- Roof and rear flanks of a round robot vacuum. Datum: floor under its centre; x left, y rearward, z up; mm.
- Chassis towers, tops z 60: (±55,−137), (±150,12), (±132,62), (±100,123).
- Scanner base, top z 68, held at (±28,−42), (±42,26); turret 75.8 across.
- Key board, top z 71, held at (±14,−123.5).
- Sensors held at (0,−147) z 65, (±144,−39) z 57, (±72,−133) z 68, (±16,148).
- Bumper ahead of y 10: 4.4 pegs at (±107,−115.5), (±156.5,−8); moves 4 back, 2 sideways. Its side, radius 174 at z 24 and leaning in 2°, continues rearward.
- Top plate: 322 across, underside z 80, hooks at (±28,−141), (±148,−8), (±122,86).
- Bin: 176 wide, walls to z 68, cover to z 70; leaves rearward. Its latch, 18 wide, hooks inside the rear wall, up to z 74. A mop lifts it with 2 N.
- Blower exhaust: right flank.
- Bumper's two sprung pushers, 2.2 thick, cross the deck's edge at x ±72, back to y −145.6 at rest.
- Wheel housings, top z 74: spring slots at x ±92.8 to ±101.2, y −70 to 36, to be closed.
- Suction bellows' flange: y 44.4 to 46.4, top z 47.9; to be backed from ahead and held down.
- Roller frame: hinged at y −50, z 14.5, top z 42.2; may rise 4.5°.
- Parcel drops; 100,000 yearly.

Nearly everything hangs from this piece, so I make deck, rear wall and posts one ABS moulding. Screwed-on brackets would add play between scanner, bumper and chassis.

The deck is 2 mm thick, at z 75.4 to 77.4. Posts go down from it to the towers, scanner, key board and most sensors. Two ring ribs carry the top plate, and its hooks catch under six collars. Three hatches let leads be plugged in after closing.

The key board's posts are only 4.4 mm tall, and its screws reach 4.9 mm past the board. So each pilot hole runs on into the deck, as a single taper from z 71 to 76.6. A second cut for the deeper end, with its own lead-in at z 74.9, would widen the hole again from 1.7 to 2.4 mm and trap its core pin.

The front pegs run in diamond-shaped windows. A push from the side slides them along the diamond's edge, so the bumper also moves back. The rear windows are loose, to let it swing.

Two ribs stop 0.4 mm above the bin's side walls and hold it down; a ramp at their rear end leads it in. The edge over the rear opening stops its latch.

Each flank has 116 vents of 2 mm, 364 mm² open. All run parallel to x, so one slide per side draws them.

The part in FreeCAD (millimetres):

```python
"""Upper shell."""

import FreeCAD as App
import Part
from FreeCAD import Vector
from math import cos, radians, sin, sqrt, tan

DRAFT = 0.55
WALL = 2
SMALL, LARGE = 2.2, 2.9  # thread-forming screws
PILOT = {SMALL: 1.7, LARGE: 2.3}
BOSS = {SMALL: 5.2, LARGE: 6.6}
BOARD = 1.6
BODY_R, SKIN_LEAN = 174, 2  # radius at the skirt's edge; the side leans in by this angle
SKIRT_Z = 24
TAIL_Z = 13
TOP_Z = 82
TOP_R, SHOULDER_R = 161, 4.4
SHELL_START = 15.5
BUMPER_TRAVEL = 4
BUMPER_SIDE = 2
VENT_FROM, VENT_STEP, VENT_COLUMNS, VENT_Z, VENT_PITCH, VENT_D = 106, 1.3, 21, 42, 4.6, 2  # all holes of a field run along its slide
CAP_R = 36
KEY_Y = -123.5
KEY_PITCH = 17
DECK_Z, DECK_R = 75.4, 163  # underside and front edge of the deck
TOWER_Z = 60
KEY_BOARD_Z = 69.4
SPRING_X = 72
PUSHER_Y = -146


def both(*points):
    """The points and their mirror images across the centre line."""
    return [(side * x, y) for x, y in points for side in (1, -1)]


TOWERS = both((55, -137), (150, 12), (132, 62), (100, 123))
HOOKS = both((28, -141), (148, -8), (122, 86))
HOOK_Z = DECK_Z - 8.5
GUIDE_PEGS, PEG_D = both((107, -115.5), (156.5, -8)), 4.4
KEYS = [(0, KEY_Y + side * KEY_PITCH / 2) for side in (1, -1)]
KEY_SCREWS = both((14, KEY_Y))
WALL_EYE_Y = -39
EYE_SENSORS = [(0, -156, 65, 0), (153, WALL_EYE_Y, 57, 90), (-153, WALL_EYE_Y, 57, -90)]  # x, y, top, turn
TAIL_SENSORS = [(x, y, DECK_Z, 180) for x, y in both((16, 157))]
GATE_SENSORS = [(SPRING_X, -142, 68, 0), (-SPRING_X, -142, 68, 0)]
EAR = 9  # from a sensor's middle to its screw
HATCHES = [(24, 80, -128.5, -100), (-80, -24, -128.5, -100), (-36, -6, -80, -60)]  # in the deck, over the sockets of the leads that hang on the shell
HOUSING_TOP = 74
SPRING_SLOT = (92.8, 101.2, -70, 36)
ROLLER_Y = 0
ROLLER_Z = 19.2
HOOD_R = 21
FLOAT_Y = ROLLER_Y - 50
FLOAT_Z = 14.5
FLOAT = (-2.5, 4.5)
STOP_Y = ROLLER_Y + 17
THROAT_Z = (23, 38)
BELLOWS_Y = (44.4, 46.4)
LIDAR_Z = 66
LIDAR_SCREWS = both((28, -42), (42, 26))
BIN_X, BIN_Y, BIN_TOP = 88, 49, 68
KEEPER_Y, KEEPER_RAMP, KEEPER_PLAY = (BIN_Y + 3, 88), 14, 0.4  # two ribs under the deck, over the bin's side walls


def outline(points):
    """A closed wire, rounded at those corners that have a radius as their third number."""
    corners = [Vector(p[0], p[1], 0) for p in points]
    bends = []
    for k, corner in enumerate(corners):
        radius = points[k][2] if len(points[k]) > 2 else 0
        before = (corners[k - 1] - corner).normalize()
        after = (corners[(k + 1) % len(corners)] - corner).normalize()
        half = before.getAngle(after) / 2
        inward = (before + after).normalize()
        reach = radius / tan(half)
        bends.append((radius, corner + before * reach, corner + inward * (radius / sin(half) - radius), corner + after * reach))
    edges = []
    for k, (radius, start, middle, end) in enumerate(bends):
        edges.append(Part.LineSegment(bends[k - 1][3], start).toShape())
        if radius:
            edges.append(Part.Arc(start, middle, end).toShape())
    return Part.Wire(edges)


def rect(x0, x1, y0, y1, r=0):
    return outline([(x0, y0, r), (x1, y0, r), (x1, y1, r), (x0, y1, r)])


def skin(z):
    """The robot's outer radius at a height."""
    return BODY_R - (z - SKIRT_Z) * tan(radians(SKIN_LEAN))


def block(x0, x1, y0, y1, start, end, draft=DRAFT):
    """A rectangle extruded from start to end, narrowing by the draft."""
    w, h, length = (x1 - x0) / 2, (y1 - y0) / 2, abs(end - start)
    by = length * tan(radians(draft))
    wedge = Part.makeWedge(-w, 0, -h, by - h, by - w, w, length, h, h - by, w - by)
    wedge.rotate(Vector(0, 0, 0), Vector(1, 0, 0), 90 if end > start else -90)
    wedge.translate(Vector((x0 + x1) / 2, (y0 + y1) / 2, start))
    return wedge


def blocks(w, h, points, start, end, draft=DRAFT):
    return [block(x - w / 2, x + w / 2, y - h / 2, y + h / 2, start, end, draft) for x, y in points]


def posts(d, points, start, end):
    """Round posts from start to end, narrowing by the draft."""
    length = abs(end - start)
    way = Vector(0, 0, 1 if end > start else -1)
    return [Part.makeCone(d / 2, d / 2 - length * tan(radians(DRAFT)), length, Vector(x, y, start), way) for x, y in points]


def plate(face, start, end):
    return face.translated(Vector(0, 0, start)).extrude(Vector(0, 0, end - start))


def ring(outer, inner, start, end):
    base = Vector(0, 0, start)
    return Part.makeCylinder(outer, end - start, base).cut(Part.makeCylinder(inner, end - start, base))


def across(points, x):
    """A side view of (y, z) points extruded from -x to x."""
    wire = Part.makePolygon([Vector(-x, y, z) for y, z in [*points, points[0]]])
    return Part.Face(wire).extrude(Vector(2 * x, 0, 0))


def turned(profile):
    """A profile of (radius, height) revolved about z."""
    section = Part.Face(outline(profile))
    section.rotate(Vector(0, 0, 0), Vector(1, 0, 0), 90)
    return section.revolve(Vector(0, 0, 0), Vector(0, 0, 1), 360)


def pilot_profile(r, depth):
    taper = tan(radians(DRAFT))
    return [(r + 0.35, 0), (r + 3 * taper, 0.5), (r - (depth - 3.5) * taper, depth), (0, depth)]


def pilots(points, mouth, floor, screw=SMALL):
    """Drafted pilot holes with a lead-in, for thread-forming screws."""
    tool = turned([(0, 0), *pilot_profile(PILOT[screw] / 2, floor - mouth)])
    return [tool.translated(Vector(x, y, mouth)) for x, y in points]


def hanging_posts(part, points, root, tip, screw=SMALL):
    """Screw posts whose pilot holes reach the wall that they stand on."""
    part = part.fuse(posts(BOSS[screw] + (root - tip) / 50, points, root + 0.5, tip))
    return part.cut(pilots(points, tip, root, screw))


def ear_of(x, y, *rest):
    turn = radians(rest[-1])
    return x - EAR * sin(turn), y + EAR * cos(turn)


SLOT_TOP = THROAT_Z[1] + 10


def flank_vents():
    """(y, z) of each vent hole in the shell's rear flank."""
    columns = [-skin(VENT_Z) * cos(radians(VENT_FROM + k * VENT_STEP)) for k in range(VENT_COLUMNS)]
    return [(y, VENT_Z + (row + k % 2 / 2) * VENT_PITCH) for k, y in enumerate(columns) for row in range(6 - k % 2)]


def tail_cutout():
    """Side view of what is cut from the shell's skirt ahead of the tail."""
    return [(0, 0), (52, 0), (52, TAIL_Z), (44, SKIRT_Z), (0, SKIRT_Z)]


def bin_doorway():
    return block(-BIN_X - 0.8, BIN_X + 0.8, 120, 190, TAIL_Z - 1, BIN_TOP + 3)


def tail_windows():
    return blocks(8, 12, [(x, BODY_R - 4) for x, *_ in TAIL_SENSORS], BIN_TOP + 2, DECK_Z - 0.5)


def peg_windows():
    """Each front peg has a diamond: the springs centre it in the front corner, and a push from any side drives it back. The rear pegs have room to swing.."""
    side, back = BUMPER_SIDE, BUMPER_TRAVEL - 0.1
    diamond = outline([(0, 0.1), (side, BUMPER_TRAVEL / 2), (0, back), (-side, BUMPER_TRAVEL / 2)])
    room = rect(-side - 0.5, side + 0.5, -1.2, back + 1.2)
    windows = []
    for wire, pegs in ((diamond, GUIDE_PEGS[:2]), (room, GUIDE_PEGS[2:])):
        window = Part.Face(wire).makeOffset2D(PEG_D / 2 + 0.1)
        windows += [window.translated(Vector(x, y, 0)) for x, y in pegs]
    return windows


def hook_collar(x, y):
    root = DECK_Z + 1
    by = (root - HOOK_Z) * tan(radians(DRAFT))
    lower = rect(x - 3.2 + by, x + 3.2 - by, y - 6 + by, y + 6 - by, 1 - by)
    upper = rect(x - 3.2, x + 3.2, y - 6, y + 6, 1)
    lower.translate(Vector(0, 0, HOOK_Z))
    upper.translate(Vector(0, 0, root))
    return Part.makeLoft([lower, upper], True, True)


def make_upper_shell():
    top, rim = DECK_Z + WALL, TOP_Z - 0.6
    part = turned([(skin(TAIL_Z), TAIL_Z), (skin(rim), rim, SHOULDER_R), (TOP_R + 0.7, rim), (TOP_R + 0.5, DECK_Z), (TOP_R + 2.5, DECK_Z),
                   (TOP_R + 2.7, rim - WALL), (skin(rim - WALL) - WALL, rim - WALL, SHOULDER_R - WALL), (skin(TAIL_Z) - WALL, TAIL_Z)])
    part = part.cut(block(-190, 190, -190, SHELL_START - 0.4, TAIL_Z - 1, TOP_Z, -DRAFT))
    part = part.cut(across(tail_cutout(), 180))
    part = part.cut(bin_doorway())
    part = part.cut(tail_windows())
    part = part.fuse(Part.makeCylinder(DECK_R, WALL, Vector(0, 0, DECK_Z)))
    rib = ring(125, 123.4, top, TOP_Z - WALL).cut(block(-30, 30, -130, -100, top - 1, TOP_Z, 0))  # carries the top plate
    part = part.fuse([rib, ring(62, 60.4, top, TOP_Z - WALL)])
    part = hanging_posts(part, TOWERS, DECK_Z, TOWER_Z, LARGE)
    part = hanging_posts(part, LIDAR_SCREWS, DECK_Z, LIDAR_Z + WALL)
    part = hanging_posts(part, KEY_SCREWS, DECK_Z + 1.2, KEY_BOARD_Z + BOARD)  # rooted inside the deck, so that each pilot hole runs on into it in one taper
    for sensor in EYE_SENSORS + GATE_SENSORS:
        part = hanging_posts(part, [ear_of(*sensor)], DECK_Z, sensor[2])
    tail_ears = [ear_of(*s) for s in TAIL_SENSORS]
    part = part.fuse(posts(BOSS[SMALL], tail_ears, top - 0.5, top + 2.3))
    part = part.cut(pilots(tail_ears, DECK_Z, top + 2.3))
    x0, x1, y0, y1 = SPRING_SLOT
    slots = both(((x0 + x1) / 2, (y0 + y1) / 2))
    frames = blocks(x1 - x0 + 3.6, y1 - y0 + 3.6, slots, DECK_Z + 0.5, HOUSING_TOP + 0.2, 0)
    openings = blocks(x1 - x0, y1 - y0, slots, DECK_Z + 1, HOUSING_TOP - 1, 0)
    part = part.fuse([frame.cut(opening) for frame, opening in zip(frames, openings)])  # closes the slot in each wheel housing
    part = part.fuse([hook_collar(x, y) for x, y in HOOKS])  # collars that the top plate's hooks catch under
    part = part.cut(blocks(3, 8.8, HOOKS, top, HOOK_Z))
    part = part.fuse(block(-24, 24, BELLOWS_Y[0] - 1.8, BELLOWS_Y[0] + 0.3, DECK_Z + 1, SLOT_TOP - 2.6))  # backs the bellows' flange and holds it down
    part = part.fuse(blocks(1.8, 3.4, both((18, BELLOWS_Y[0] + 0.7)), DECK_Z + 1, SLOT_TOP))
    (front, back), low = KEEPER_Y, BIN_TOP + KEEPER_PLAY
    keepers = both((BIN_X - (WALL + 0.5) / 2, (front + back) / 2))
    part = part.fuse(blocks(WALL - 0.5, back - front, keepers, DECK_Z + 1, low))  # these hold the bin down on its rails
    part = part.cut(across([(back - KEEPER_RAMP, low), (back, low), (back, DECK_Z - 1)], BIN_X))  # their lead-in
    reach = STOP_Y - 0.25 - FLOAT_Y
    stop_z = FLOAT_Z + (ROLLER_Z + HOOD_R + WALL - FLOAT_Z) / cos(radians(FLOAT[1])) + reach * tan(radians(FLOAT[1]))
    part = part.fuse(block(67, 69, STOP_Y - 10, STOP_Y, DECK_Z + 1, stop_z))  # ends the roller frame's float
    part = part.cut(Part.makeCylinder(CAP_R + 2.2, WALL, Vector(0, 0, DECK_Z)))
    part = part.cut([Part.makeCylinder(4, WALL, Vector(x, y, DECK_Z)) for x, y in KEYS])
    part = part.cut([plate(Part.Face(rect(*hatch, 4)), DECK_Z, TOP_Z) for hatch in HATCHES])
    part = part.cut([plate(window, DECK_Z, top) for window in peg_windows()])
    part = part.cut(blocks(8, 18, both((SPRING_X, PUSHER_Y - 4)), DECK_Z, top, 0))
    vents = []
    for side in (1, -1):
        for y, z in flank_vents():
            inner = sqrt((skin(z) - 8) ** 2 - y**2)
            vents.append(Part.makeCylinder(VENT_D / 2, 180 - inner, Vector(side * inner, y, z), Vector(side, 0, 0)))
    return part.cut(vents).removeSplitter()


result = make_upper_shell()
Part.show(result)
```
